Under the stone top of a sideboard lies a hidden panel that ties the case together. Positions in mm: x from the middle, y back from the front edge.
- Above: a bonded marble slab, 22 kg, with 50 kg spread on it.
- Ends: two case sides 841 apart, each with four 8 mm dowels standing out 19, at y 40, 168, 296 and 424.
- Below, on x = 0: a divider with three 8 mm dowels standing up 11, at y 40, 168 and 424.
- Behind: a back panel, its face at y 463, held by 3 mm screws that bite 19, at x -320, 0 and 320.
- Below: two anti-tip brackets with 3.9 mm screws biting 14, at x ±210 and ±230, y 433; about 30 N pull each.
- The drawers run 31 below the stone.

Build quantity: 200 a year.

Screws enter this panel through its face and its rear edge, and it lies under a permanent load. Both point to plywood rather than MDF. Counting on neither the stone's stiffness nor the divider, 708 N spread over 841 mm sags 18 mm plywood about 3.5 mm (E 7 GPa); MDF at 2.5 GPa would sag nearly 10. In use the slab and the divider take much of that away.

At 18 mm thick it leaves 13 mm above the drawers, enough for the brackets and their screw heads. An 8 mm dowel hole in its edge keeps 5 mm of wood on either side.

The outline is a plain rectangle, 841 x 463, cut on the CNC router. The divider's dowel holes and the bracket pilots are all in the underside, so one set-up does them. The ends and rear edge are bored afterwards: 20 mm deep for the dowels, and only 2 mm across for the back's screws, so that they don't split the edge.

CAD program (OpenSCAD, mm):

```openscad
// Sub-top, drawn upside down: its underside lies on z = 0 and faces up.

$fn = 96;

CASE_W = 885;
CASE_D = 475;
SIDE_T = 22;
PANEL_T = 18;
BACK_INSET = 12;
INNER_W = CASE_W - 2 * SIDE_T;
INNER_D = CASE_D - BACK_INSET;
DOWEL_D = 8;
DOWEL_IN_FACE = 12;
DOWEL_IN_EDGE = 20;
DOWEL_Y = [40, 168, 296, 424];
DIVIDER_DOWEL_Y = [40, 168, 424];  // the divider's are uneven, so that it can't go in back to front
PILOT_D = 2.7;
PILOT_DEEP = 15;
SCREW_X = [-320, 0, 320];  // across the back
BACK_PILOT_D = 2;
BACK_PILOT_DEEP = 21;
BRACKET_X = 220;
BRACKET_PITCH = 20;
BRACKET_REACH = 30;
BRACKET_HOLES = [for (s = [-1, 1]) [s * BRACKET_PITCH / 2, -BRACKET_REACH]];
BRACKET_PILOTS = [for (s = [-1, 1], p = BRACKET_HOLES) [s * BRACKET_X + p.x, INNER_D + p.y]];
eps = 0.01;

// Blind hole with its mouth on z = 0, going down.
module hole(d, depth) {
    translate([0, 0, -depth])
        cylinder(d = d, h = depth + eps);
}

// Dowel holes in both ends of a panel, each mouth facing outward.
module end_dowels(length, thickness, rows) {
    for (s = [-1, 1], y = rows)
        translate([s * length / 2, y, -thickness / 2])
            rotate([0, s * 90, 0])
                hole(DOWEL_D, DOWEL_IN_EDGE);
}

// The panel with its dowel holes and the pilots for the back's screws.
module cross_panel() {
    difference() {
        translate([-INNER_W / 2, 0, -PANEL_T])
            cube([INNER_W, INNER_D, PANEL_T]);

        for (y = DIVIDER_DOWEL_Y)
            translate([0, y, 0])
                hole(DOWEL_D, DOWEL_IN_FACE);

        end_dowels(INNER_W, PANEL_T, DOWEL_Y);

        for (x = SCREW_X)
            translate([x, INNER_D, -PANEL_T / 2])
                rotate([-90, 0, 0])
                    hole(BACK_PILOT_D, BACK_PILOT_DEEP);
    }
}

difference() {
    cross_panel();

    for (p = BRACKET_PILOTS)
        translate(p)
            hole(PILOT_D, PILOT_DEEP);
}
```
